- The front face of a shop robot's body, with views for two depth cameras, sound from a speaker and an air inlet.
- Datum: the floor under the drive axle; front is −y, the robot's left +x.
- Skin: continues the body, at y −276 at 255 mm height, −266 at 360, −257 at 440.
- Side covers leave an opening up to 501 mm high, about 290 mm wide at the top and 470 low down.
- Skirt below: its edge is 252 mm high in the middle and falls to 218 at the sides.
- Cameras: 90 × 25 mm faces at x ±69, height 453, y about −210, turned out by 18°. The right one must also see the floor close ahead.
- Speaker: 80 mm, behind the left half, 360 mm high.
- Air enters below 300 mm.
- Held by two steel angles, 24 mm wide and up to 250 mm high, at about x ±200, y −203. They are bonded to its inside and screwed to the deck.
- 300 a year.

The cameras sit well behind the skin, so each needs a funnel that doesn't cut off its view. I form both funnels in one piece with the panel, from 3 mm ABS sheet. The program draws 3 mm throughout, but forming stretches the sheet: the left funnel has about 1.6 times the area of its mouth, so its walls end just under 2 mm thick on average. They carry nothing, so that is enough. One tool then makes the whole face.

The funnels' walls flare so that the panel leaves its tool straight forward. The steepest side wall keeps 14° of draft after the 18° turn. The right funnel's floor opens at 61°, which gives that camera its view down. Each back wall has a window of 84 × 20 mm as seen from the front, which is 88 mm along the turned wall.

The windows are routed after forming, and so is everything else: 24 slots 5 mm wide in front of the speaker, an air slot of 250 × 10 mm at 275 mm height, and the outline. The outline keeps 1 mm to the side covers and 2 mm to the skirt. The funnels' front edges are rounded, so the sheet isn't drawn over a sharp corner.

The part in CadQuery (millimetres):

```python
"""Front panel."""

import math
import cadquery as cq

WALL = 3  # thermoformed ABS
BODY = [(200, 276, -276, 276, 2.3), (255, 276, -276, 276, 2.3), (305, 270, -272, 270, 2.3), (360, 256, -266, 252, 2.3),
        (440, 227, -257, 214, 2.25), (520, 191, -249, 167, 2.2), (600, 156, -242, 123, 2.1), (680, 128, -236, 91, 2.03),
        (760, 117, -234, 78, 2), (860, 117, -234, 78, 2)]
SKIRT_TOP = 218
SKIRT_BROW = 252
BROW_X = (118, 208)  # the brow falls to the skirt's top between these
SHADOW_GAP = 2
BODY_FOOT = SKIRT_TOP + SHADOW_GAP
PANEL_TOP = 500
PANEL_SIDE = [(143, PANEL_TOP), (208, 360), (237, 205)]  # an arc, as x and z
INLET_SLOT, INLET_Z = (250, 10), 275
SCOOP_AT, SCOOP_TURN = (69, -214, 453), 18  # middle of the left scoop's back wall
SCOOP_SIDES = {1: [(180, 50, 40), (270, 17, 31), (90, 17, 18), (25, 47, 33)], -1: [(180, 50, 32), (270, 38, 61), (90, 17, 18), (18, 48, 45)]}
SCOOP_WINDOW = (84, 20)
GRILLE_X, GRILLE_PITCH, GRILLE_COUNT, GRILLE_SLOT = 20, 11.5, 13, 5
GRILLE_Z = (396, 360, 350, 328)  # ends of the upper and of the lower slots
REAR = (0, 1, 0)
FAR = 400


def hull_row(rows, z, inset=0):
    """Half width, front, rear and fullness at height z, on smooth curves through the rows; inset is square to the skin."""
    k = min(max(sum(r[0] <= z for r in rows) - 1, 0), len(rows) - 2)
    h = rows[k + 1][0] - rows[k][0]
    t, out = (z - rows[k][0]) / h, []
    for c, inward in ((1, -1), (2, 1), (3, -1), (4, 0)):
        rates = [(b[c] - a[c]) / (b[0] - a[0]) for a, b in zip(rows, rows[1:])]
        rates = [rates[0], *rates, rates[-1]]
        p, q = (2 * a * b / (a + b) if a * b > 0 else 0 for a, b in zip(rates[k:k + 2], rates[k + 1:k + 3]))
        rise = rates[k + 1]
        size = rows[k][c] + h * t * (p + t * (3 * rise - 2 * p - q) + t * t * (p + q - 2 * rise))
        slope = p + 2 * t * (3 * rise - 2 * p - q) + 3 * t * t * (p + q - 2 * rise)
        out.append(size + inward * inset * math.hypot(1, slope))
    return out


def contour(half, front, rear, n, z=0, count=40):
    """A full oval at height z."""
    points = []
    for k in range(count):
        s, c = math.sin(2 * math.pi * k / count), math.cos(2 * math.pi * k / count)
        r = (abs(s) ** n + abs(c) ** n) ** (-1 / n)
        points.append(cq.Vector(-half * r * s, (front + rear) / 2 + (rear - front) / 2 * r * c, z))
    return cq.Wire.assembleEdges([cq.Edge.makeSpline(points, periodic=True, parameters=list(range(count + 1)))])


def hull(inset=0, steps=30):
    """The body as one solid, or the room inside it."""
    heights = [BODY[0][0] + (BODY[-1][0] - BODY[0][0]) * k / steps for k in range(steps + 1)]
    return cq.Workplane(obj=cq.Solid.makeLoft([contour(*hull_row(BODY, z, inset), z) for z in heights]))


def room(x=(-FAR, FAR), y=(-FAR, FAR), z=(-FAR, 5 * FAR)):
    return cq.Workplane().box(x[1] - x[0], y[1] - y[0], z[1] - z[0], centered=False).translate((x[0], y[0], z[0]))


def brow_outline(rise=0):
    """What lies over the front skirt's top edge, seen from the front."""
    line = [(BROW_X[0], SKIRT_BROW + rise), (BROW_X[1], SKIRT_TOP + rise), (FAR, SKIRT_TOP + rise), (FAR, 2 * FAR)]
    return (
        cq.Workplane("XZ")
        .polyline(line + [(-x, z) for x, z in reversed(line)])
        .close()
        .extrude(FAR)
        .edges("|Y")
        .filter(lambda e: abs(e.Center().x) < FAR - 1)
        .fillet(120)
    )


def panel_outline():
    top, middle, bottom = PANEL_SIDE
    return (
        cq.Workplane("XZ")
        .moveTo(*top)
        .threePointArc(middle, bottom)
        .lineTo(-bottom[0], bottom[1])
        .threePointArc((-middle[0], middle[1]), (-top[0], top[1]))
        .close()
        .extrude(FAR)
        .edges("|Y")
        .edges(">Z")
        .fillet(55)
    )


def scoop(side, grow):
    """The funnel of the left (1) or right (-1) camera scoop."""
    depth = 70
    funnel = room((-FAR, FAR), (-depth, grow), (-FAR, FAR))
    for turn, distance, flare in SCOOP_SIDES[side]:
        out = cq.Vector(side * math.cos(math.radians(turn)), 0, math.sin(math.radians(turn)))
        normal = out * math.cos(math.radians(flare)) + cq.Vector(REAR) * math.sin(math.radians(flare))
        plane = cq.Plane(origin=out * distance + normal * grow, normal=normal)
        funnel = funnel.cut(cq.Workplane(plane).rect(4 * FAR, 4 * FAR).extrude(4 * FAR))
    funnel = funnel.edges().filter(lambda e: e.Center().y > 1 - depth).fillet(4 + grow)
    # its own -y looks out
    return (
        funnel.rotate((0, 0, 0), (0, 0, 1), side * SCOOP_TURN)
        .translate((side * SCOOP_AT[0], *SCOOP_AT[1:]))
    )


def panel_form(inset):
    """The front of the body with both scoops sunk in, or the room behind it."""
    form = hull(inset).intersect(room(y=(-FAR, -120 + inset), z=(BODY_FOOT - 12 - inset, PANEL_TOP + 12 + inset)))
    for side in SCOOP_SIDES:
        form = form.cut(scoop(side, inset))
    skin = form.faces("%BSPLINE").val()
    lips = [edge for wire in skin.innerWires() for edge in wire.Edges()]
    return form.newObject(lips).fillet(4.5 - inset)


def grille_slots():
    """Both ends of each slot of the front grille: two rows that meet in a chevron."""
    slots = []
    for k in range(GRILLE_COUNT):
        x, lean = GRILLE_X + k * GRILLE_PITCH, 4 + 0.9 * k
        slots.append(((x, GRILLE_Z[0]), (x + lean, GRILLE_Z[1])))
        if k > 1:
            slots.append(((x + lean, GRILLE_Z[2]), (x - 2, GRILLE_Z[3])))
    return slots


def panel_cuts():
    cuts = cq.Workplane("XZ").moveTo(0, INLET_Z).slot2D(*INLET_SLOT)
    for a, b in grille_slots():
        dx, dz = b[0] - a[0], b[1] - a[1]
        cuts = (
            cuts.moveTo((a[0] + b[0]) / 2, (a[1] + b[1]) / 2)
            .slot2D(math.hypot(dx, dz) + GRILLE_SLOT, GRILLE_SLOT, math.degrees(math.atan2(dz, dx)))
        )
    windows = (
        cq.Workplane("XZ")
        .pushPoints([(side * SCOOP_AT[0], SCOOP_AT[2]) for side in (-1, 1)])
        .rect(*SCOOP_WINDOW)
        .extrude(FAR)
        .edges("|Y")
        .fillet(5)
    )
    return cuts.extrude(FAR).union(windows)


result = (
    panel_form(0)
    .intersect(panel_outline().intersect(brow_outline(SHADOW_GAP)))
    .cut(panel_form(WALL))
    .cut(panel_cuts())
)
```
